A driving robot turns a car's steering wheel through a universal joint. This part carries the torque from the joint to an aluminium hub that holds the wheel clamp.

Distances are from the hub's flat face, along the steering axis:

- The hub has a 20 mm bore and three M6 threads, evenly spaced on a 21 mm radius.
- The joint's end face stands 17 mm from the hub. Its bore is 14 H7, it takes 20 mm of shaft, and it has a keyway for a 5 × 5 × 18 key. Its own screws then clamp it.
- Torque reaches 30 N m and reverses constantly, so there must be no play.
- M6 button heads, 10.5 mm across, need a seat and room for a key.
- The joint comes off for service.
- The yearly need is 20.

Play would show up as steering error, so the hub's joint works by centring and friction. A 19.97 mm spigot, 5 mm long, finds the bore, and a flange 56 mm across and 8 mm thick is pulled flat by the three M6 screws. Each has to hold 30,000 / (3 × 21) = 476 N sideways.

A 24 mm boss leads to the shoulder at 17 mm, where the joint stops. It leaves almost 4 mm beside the screw heads.

The shaft is 13.97 mm thick and 20 mm long, with a 3 mm deep keyseat. The 11 mm circle that remains sees about 115 MPa in shear at 30 N m. The load reverses, so I choose 42CrMo4 rather than plain steel. Everything that must run true is round about one axis, so the part is turned; the keyseat and screw holes follow.

The model, in FreeCAD:

```python
"""Hub stub."""

import math
import FreeCAD as App
import Part
from FreeCAD import Vector

THICK = 7.94
CLEAR = {3: 3.4, 4: 4.5, 5: 5.5, 6: 6.6, 8: 8.4}
LEAD_IN = 0.5
SLIP = 0.03  # off a shaft or spigot that is pushed home
SHAFT_D = 14  # all steering and motor shafts
KEY_W, KEY_L, KEY_SEAT, KEY_AT = 5, 18, 3, 10  # DIN 6885 A, its middle from the shaft's end
YOKE_L = 37
YOKE_SEAT = 20
LOWER_CROSS_D = 130
ARM_ANGLES = (180, 60, -60)
ARM_D = 48
ARM_BACK = ARM_D + THICK
HUB_T = 24
HUB_BORE = 20
HUB_SEAT = 4
HUB_FACE = ARM_BACK - HUB_SEAT
STUB_FLANGE_D, STUB_FLANGE_T, STUB_BOSS_D, STUB_BOLT_R, STUB_SPIGOT_L = 56, 8, 24, 21, 5
STUB_D = HUB_FACE + HUB_T
STUB_SHOULDER = LOWER_CROSS_D - YOKE_L - STUB_D


def polar(r, degrees, centre=(0, 0)):
    return centre[0] + r * math.cos(math.radians(degrees)), centre[1] + r * math.sin(math.radians(degrees))


STUB_BOLTS = [polar(STUB_BOLT_R, a + 60) for a in ARM_ANGLES]


def bore(d, depth, top):
    """A flat-bottomed hole down from top."""
    return Part.makeCylinder(d / 2, depth, top, Vector(0, 0, -1))


def turned(*outline):
    """Revolves points (diameter, z) about z."""
    points = [Vector(d / 2, 0, z) for d, z in outline]
    section = Part.Face(Part.makePolygon(points + points[:1]))
    return section.revolve(Vector(0, 0, 0), Vector(0, 0, 1), 360)


def keyseat(z):
    """In a shaft along z, on its +x side."""
    x, r = SHAFT_D / 2 - KEY_SEAT, KEY_W / 2
    low, high = z - KEY_L / 2, z + KEY_L / 2
    a, b = Vector(x, r, low + r), Vector(x, r, high - r)
    c, d = Vector(x, -r, high - r), Vector(x, -r, low + r)
    seat = Part.Wire([
        Part.LineSegment(a, b).toShape(),
        Part.Arc(b, Vector(x, 0, high), c).toShape(),
        Part.LineSegment(c, d).toShape(),
        Part.Arc(d, Vector(x, 0, low), a).toShape(),
    ])
    return Part.Face(seat).extrude(Vector(KEY_W, 0, 0))


d, end, spigot = SHAFT_D - SLIP, STUB_SHOULDER + YOKE_SEAT, HUB_BORE - SLIP
stub = turned((0, -STUB_SPIGOT_L), (spigot - 1, -STUB_SPIGOT_L), (spigot, LEAD_IN - STUB_SPIGOT_L), (spigot, 0), (STUB_FLANGE_D, 0), (STUB_FLANGE_D, STUB_FLANGE_T), (STUB_BOSS_D, STUB_FLANGE_T),
              (STUB_BOSS_D, STUB_SHOULDER), (d, STUB_SHOULDER), (d, end - LEAD_IN), (d - 1, end), (0, end))
stub = stub.cut(keyseat(end - KEY_AT))
for x, y in STUB_BOLTS:
    stub = stub.cut(bore(CLEAR[6], STUB_FLANGE_T, Vector(x, y, STUB_FLANGE_T)))

result = stub
Part.show(result)
```
